Please design the bone of a prosthetic middle finger. It is rigid, and swings 39° about one pivot.

Datum is that pivot; y to the palm, z to the fingertips.

- Pivot: flanged bush, 10 mm outside, 3 mm long under its flange, fitted from the outer side.
- Drive pin, 4 mm: 14 mm out, 30° from y toward z. It slips in.
- Spacer to the next finger: end tapped M3, at (4, 12.5), on the inner side.
- Soft tip cap: centre (40, 68.5), pointing 29° from y toward z. Its socket is 4.26 mm wide, with a 5.7 mm round end and a 4.5 mm throat, and must grip.

From spacer to side plate there are 6 mm, including the bush's 1 mm flange. The finger's skin, 2.5 mm thick, runs outside through (-12.5, 24), (-4.5, 44.5), (5, 58), (22, 69.5) at the back and (11.5, 21.5), (15.5, 40), (24, 49), (33, 55.5) at the pad. It rubs on every edge. Worst load: 100 N at the tip, any way in the plane. 1,500 a year.

Everything lies in one plane, so the finger is a flat piece. I laser cut it from 4.76 mm sheet of 7075-T6, ream the holes in a jig, tumble it until no edge can cut skin, and anodise it. With the flange and 0.25 mm of play, that thickness fills the 6 mm.

The outline follows the middle of the skin's curve. The shank is 7.15 mm deep where it leaves the root. The tip is 56.4 mm away, so 100 N gives 5,640 / 40.6 = 139 MPa, against a yield near 500 MPa. Toward the tip it tapers to 5 mm, since the moment falls. Inner corners along the shank are hollowed at 10 mm radius.

The end is a 6.2 mm bulb beyond a 5 mm neck. Both, like the sheet, are 0.5 mm larger than the cap's socket, so the cap snaps on and grips. The spacer's hole is countersunk on the outer face, which keeps the screw head off the side plate.

The model, in CadQuery:

```python
"""Middle lever, the bone of the middle finger. The solid has the pivot at its origin, the brief's y and z along x and y, and its outer face up.

FINGER_PIVOT, MIDDLE_LINE and STAY_AT are places in the whole hand, from which finger_plan takes off the pivot's.
"""

import math
import cadquery as cq

LEAD = 0.3
LEVER_T = 4.76
AXLE_D = 8
BUSH_WALL = 1
PIN_D = 4
HUB_R = 7.5
EYE_R = 4.5
SCREW_CLEAR = 3.2
SINK_D = 6.8
FINGER_PIVOT = cq.Vector(-11, 77)
KNUCKLE_ARM = 14
KNUCKLE_ANGLE = 30
MIDDLE_LINE = [(-9, 101, 3.7), (-4.8, 123.5, 3.7), (16.5, 138.5, 2.5), (29, 145.5, 3.1)]
CROOK_R, NECK_R, NECK_L, STAY_AT = 10, 2, 3.2, cq.Vector(-7, 89.5)


def polar(radius, angle):
    return cq.Vector(radius * math.cos(math.radians(angle)), radius * math.sin(math.radians(angle)))


def heading(way):
    return math.degrees(math.atan2(way.y, way.x))


def disc(centre, radius):
    return (centre.x, centre.y, radius)


def crook(before, corner, after, half):
    """The hollow inside a bar that bends to the right at corner."""
    a, b, c = (cq.Vector(*p[:2]) for p in (before, corner, after))
    first, second = heading(b - a), heading(c - b)
    return disc(b + polar((half + CROOK_R) / math.cos(math.radians(first - second) / 2), (first + second) / 2 - 90), -CROOK_R)


def tangents(discs):
    """The straight runs round a row of discs (x, y, radius), each as start and end. A negative radius turns to the right."""
    runs = []
    for (x0, y0, r0), (x1, y1, r1) in zip(discs, discs[1:] + discs[:1]):
        span = cq.Vector(x1 - x0, y1 - y0)
        way = heading(span) - math.degrees(math.asin((r1 - r0) / span.Length))
        runs.append((cq.Vector(x0, y0) + polar(r0, way - 90), cq.Vector(x1, y1) + polar(r1, way - 90)))
    return runs


def belt(discs):
    """Those runs, and the arcs between them."""
    runs = tangents(discs)
    outline = cq.Workplane("XY").moveTo(runs[0][0].x, runs[0][0].y)
    for (_, end), (after, _) in zip(runs, runs[1:] + runs[:1]):
        outline = outline.lineTo(end.x, end.y).tangentArcPoint((after.x, after.y), relative=False)
    return outline.close()


TOP, BOTTOM = ">Z", "<Z"


def seat(centre, diameter, face):
    """A hole with a lead-in."""
    return (centre, diameter, face, diameter + 2 * LEAD)


def screw_seat(centre, face):
    return (centre, SCREW_CLEAR, face, SINK_D)


def flat(outline, holes, thickness):
    part = belt(outline).extrude(thickness)
    for centre, diameter, face, sink in holes:
        part = part.faces(face).workplane(origin=centre.toTuple()).cskHole(diameter, sink, 90, depth=thickness + 1)
    return part


def bush_seat(centre, bore, face):
    return seat(centre, bore + 2 * BUSH_WALL, face)


def finger_plan(line, outer):
    """About the pivot: hub, knuckle pin, then up the pad side to the bulb, and down the back. The knuckle pin slips into the middle finger."""
    root, knee, joint, tip = [(y - FINGER_PIVOT.x, z - FINGER_PIVOT.y, half) for y, z, half in line]
    knuckle, way = polar(KNUCKLE_ARM, KNUCKLE_ANGLE), heading(cq.Vector(*tip[:2]) - cq.Vector(*joint[:2]))
    hollow = (root[0] + root[2] + CROOK_R, root[1], -CROOK_R)
    back = disc(cq.Vector(*root[:2]) + polar(root[2] + CROOK_R, heading(cq.Vector(*knee[:2])) + 90), -CROOK_R)
    pad_neck, back_neck = (disc(cq.Vector(*tip[:2]) - polar(NECK_L, way) + polar(joint[2] + NECK_R, way + side), -NECK_R) for side in (-90, 90))
    return ([(0, 0, HUB_R), disc(knuckle, EYE_R), hollow, crook(root, knee, joint, knee[2]), crook(knee, joint, tip, joint[2]), pad_neck, tip, back_neck, joint, knee, back],
            [bush_seat(cq.Vector(0, 0), AXLE_D, outer), seat(knuckle, PIN_D, BOTTOM), screw_seat(STAY_AT - FINGER_PIVOT, outer)])


result = flat(*finger_plan(MIDDLE_LINE, TOP), LEVER_T)
```
